The lower rear end of a floodable pool robot needs a cover that also holds the charging socket. Measures in mm: x from the wheel axis to the rear, y from the middle (left is negative), z from the floor.
- It continues the hull's curved skin, which is about 217 wide at x 185 and ends at x 331.
- Above it lies the tail cover. That edge climbs from x 238, z 62 to x 279, z 121.5, then runs almost level to the rear.
- Below it lies the chassis floor, z 12 to 15. Two chassis lugs face rearwards at x 312, y ±30, z 34 and take 3.5 screws.
- The charging socket, M8 with a panel nut, points left at x 284, y −91, z 72. The skin there is at about y −100.
- A rubber cover over the socket hangs on a 3 mm peg at z 93.
- It comes off for service from behind. Sun and chlorinated water; 20,000 a year.

ASA, injection moulded and drawn to the rear, gives a 3 mm skin that keeps its colour in the sun. Two hollow posts take the screws into the chassis lugs. Two tabs hooked behind the tail cover would save screws at the upper edge, but they would reach about 6 mm up behind that cover, and the flanks, which stand only about 5 mm above the chassis floor, couldn't drop far enough to free them: tail cover and side skirts would have to come off first. So two more posts take screws from behind at y ±30, z 112. I ask the tail cover's designer for two lugs to suit, inside the panel's upper edge: 8 wide, from x 300 to a rear face at x 312, down to z 108, each with a 2.8 mm pilot that a slide forms from behind. Below z 62 the flanks' front edge follows the skirts' rear edge, from x 239 down to x 270 at the foot. An edge straight down at x 238 would catch, because the skirts close in behind it by up to 5 mm a side; they cover what is cut away. Only in front of the foot does a gap of about 6 × 4 mm a side stay open between floor and skirt, and the hull floods anyway. With its four screws out, the panel slides straight back with tail cover and skirts in place.

The socket needs a flat seat, and the skin at that place is curved and lies about 9 mm further out. I sink a recess 20 mm high into the left flank, open to the rear so that it leaves the mould with the cavity. Its 2.5 mm wall takes the socket and its nut. The socket's hole is 8.2 mm and the hole for the cover's peg 3.2 mm. Both point sideways, across the draw, and one slide forms them together. The peg's hole starts at y −92, because the skin's sloping inner face reaches about y −93.7 at the hole's rear side: from y −94, a film of up to 0.3 mm would stay across part of it.

The part in CadQuery (millimetres):

```python
"""Rear panel."""

import math
import cadquery as cq

FAR = 400  # reach of cutters
SKIN, WALL, SEAM = 3, 2.5, 0.3
DRAFT = 0.7
HULL = [(8, -20, 104, 309, 4.2, 3.4, 185), (22, -20, 108, 323, 4.2, 3.4, 185), (44, -20, 109, 328, 4.2, 3.6, 185),
        (72, -20, 108, 332, 4.2, 3.6, 185), (98, -20, 107, 329, 4.2, 3.4, 185), (122, -20, 106, 321, 4.2, 3.1, 185),
        (138, -20, 105, 311, 4.2, 2.8, 185), (147, -18, 104.5, 302, 4.2, 2.6, 182), (151, -11, 104, 297, 4.2, 2.5, 180),
        (155, -2, 103.5, 291, 4.0, 2.5, 178), (161, 4, 102.5, 283, 3.8, 2.4, 175), (167, 5, 101.5, 273, 3.5, 2.4, 172),
        (171, -2, 100.5, 266, 3.2, 2.4, 170), (174, -10, 100, 260, 3.1, 2.4, 168), (180, -13, 98.5, 249, 3.0, 2.4, 166),
        (187, -8, 96.5, 241, 3.1, 2.4, 164), (196, 3, 93, 241, 3.1, 2.4, 162), (204, 14, 89, 247, 3.1, 2.5, 160),
        (211, 25, 84.5, 258, 3.1, 2.6, 160), (219, 39, 78, 254, 2.9, 2.6, 160), (225, 54, 71, 241, 2.6, 2.4, 158),
        (229, 70, 56, 211, 2.4, 2.2, 150), (232, 94, 32, 176, 2.1, 2.0, 138), (233.5, 120, 10, 144, 2.0, 2.0, 132)]
PANEL_EDGE = [(238, 0), (238, 62), (279, 121.5), (FAR, 128)]
SKIRT_EDGE = [(270, 12.3), (268, 17.5), (264.6, 18.8), (258, 22.8), (255.5, 26.3), (253.8, 31), (248.3, 46), (243.3, 56)]  # just behind the side skirts
FLOOR_Z = 12
PANEL_LUGS = [(312, 30, 34), (312, 30, 112)]  # on the chassis, and on the tail cover
SOCKET, PORT_PEG_Z = (284, -91, 72), 93
CLEAR = 3.9
X = cq.Vector(1, 0, 0)


def polar(r, angle):
    return r * math.cos(math.radians(angle)), r * math.sin(math.radians(angle))


def slope(angle):
    return math.tan(math.radians(angle))


def blend(rows, t):
    """The row at t (0 to len - 1) on the cubic B-spline that the rows control; it passes through the first and the last."""
    beyond = lambda a, b: tuple(2 * p - q for p, q in zip(a, b))
    rows = [beyond(rows[0], rows[1]), *rows, beyond(rows[-1], rows[-2])]
    k = max(min(int(t), len(rows) - 4), 0)
    u = t - k
    weights = ((1 - u) ** 3, 3 * u ** 3 - 6 * u * u + 4, -3 * u ** 3 + 3 * u * u + 3 * u + 1, u ** 3)
    return [sum(w * v for w, v in zip(weights, column)) / 6 for column in zip(*rows[k:k + 4])]


def plan_ring(z, front, half, rear, n_front, n_rear, mid, steps=26):
    """Evenly spaced points round a plan outline of two superellipses, from the rear."""
    fine = []
    for k in range(241):
        c, s = polar(1, k * 0.75)
        n, reach = (n_rear, rear - mid) if c > 0 else (n_front, mid - front)
        size = (abs(c) ** n + abs(s) ** n) ** (-1 / n)
        fine.append(cq.Vector(mid + reach * c * size, half * s * size, z))
    run = [0]
    for a, b in zip(fine, fine[1:]):
        run.append(run[-1] + (b - a).Length)
    side = []
    i = 0
    for k in range(1, steps):
        s = run[-1] * k / steps
        while run[i + 1] <= s:
            i += 1
        side.append(fine[i] + (fine[i + 1] - fine[i]) * ((s - run[i]) / (run[i + 1] - run[i])))
    return [fine[0], *side, fine[-1], *(cq.Vector(p.x, -p.y, p.z) for p in reversed(side))]


def skin_points(rows):
    """Rings of (point, outward normal) on the skin through the rows."""
    rings = []
    for k in range(2 * len(rows) - 1):
        below, ring, above = (plan_ring(*blend(rows, k / 2 + step)) for step in (-0.05, 0, 0.05))
        rings.append([(p, (ring[(i + 1) % len(ring)] - ring[i - 1]).cross(above[i] - below[i]).normalized()) for i, p in enumerate(ring)])
    return rings


HULL_POINTS = skin_points(HULL)


def hull(depth=0.0):
    """The solid that lies depth under the hull's skin."""
    rings = [[p - normal * depth for p, normal in ring] for ring in HULL_POINTS]
    for end, z in ((0, HULL[0][0] - depth / 2), (-1, HULL[-1][0] - depth)):
        rings[end] = [cq.Vector(p.x, p.y, z) for p in rings[end]]
    wires = [
        cq.Wire.assembleEdges([cq.Edge.makeSpline(ring, periodic=True, parameters=list(range(len(ring) + 1)))])
        for ring in rings
    ]
    return cq.Workplane(obj=cq.Solid.makeLoft(wires))


def shifted(points, du, dv):
    return [(u + du, v + dv) for u, v in points]


def panel_zone():
    """The flanks end at the skirts' rear edge, so that the panel slides straight back."""
    points = [*SKIRT_EDGE, *shifted(PANEL_EDGE[1:], SEAM, -SEAM), (FAR + SEAM, FLOOR_Z - 6.5)]
    return cq.Workplane("XZ").polyline(points).close().extrude(FAR, both=True)


def port_scoop(wall=0.0):
    x, y, z = SOCKET
    width = 25 + wall + 0.3
    plane = cq.Plane(origin=(x + 30, y - 25 + width / 2, z), xDir=(0, 1, 0), normal=(-1, 0, 0))
    return cq.Workplane(plane).rect(width, 20 + 2 * wall).extrude(38 + wall, taper=0.6)


def panel_posts(wall=0.0):
    """Bosses (with a wall) or their cores, on both sides, widening to the rear by the draft angle."""
    r = 7.6 / 2 + wall
    return [
        cq.Solid.makeCone(r, r + 25 * slope(DRAFT), 25, cq.Vector(x if wall else x + 3, side * y, z), X)
        for x, y, z in PANEL_LUGS
        for side in (1, -1)
    ]


panel = hull().intersect(panel_zone()).cut(hull(SKIN))

bosses = port_scoop(WALL)
for post in panel_posts(2):
    bosses = bosses.union(post)
panel = panel.union(bosses.intersect(hull(SKIN / 2)))

panel = panel.cut(port_scoop())
x, y, z = SOCKET
panel = panel.cut(cq.Workplane("XZ", origin=(x, y + WALL + 0.6, z)).circle(8.2 / 2).extrude(80))
panel = panel.cut(cq.Workplane("XZ", origin=(x, y - 1, PORT_PEG_Z)).circle(3.2 / 2).extrude(80))

for core in panel_posts():
    panel = panel.cut(core)
for x, y, z in PANEL_LUGS:
    for side in (1, -1):
        panel = panel.cut(cq.Workplane("YZ", origin=(x, side * y, z)).circle(CLEAR / 2).extrude(4))

result = panel
```
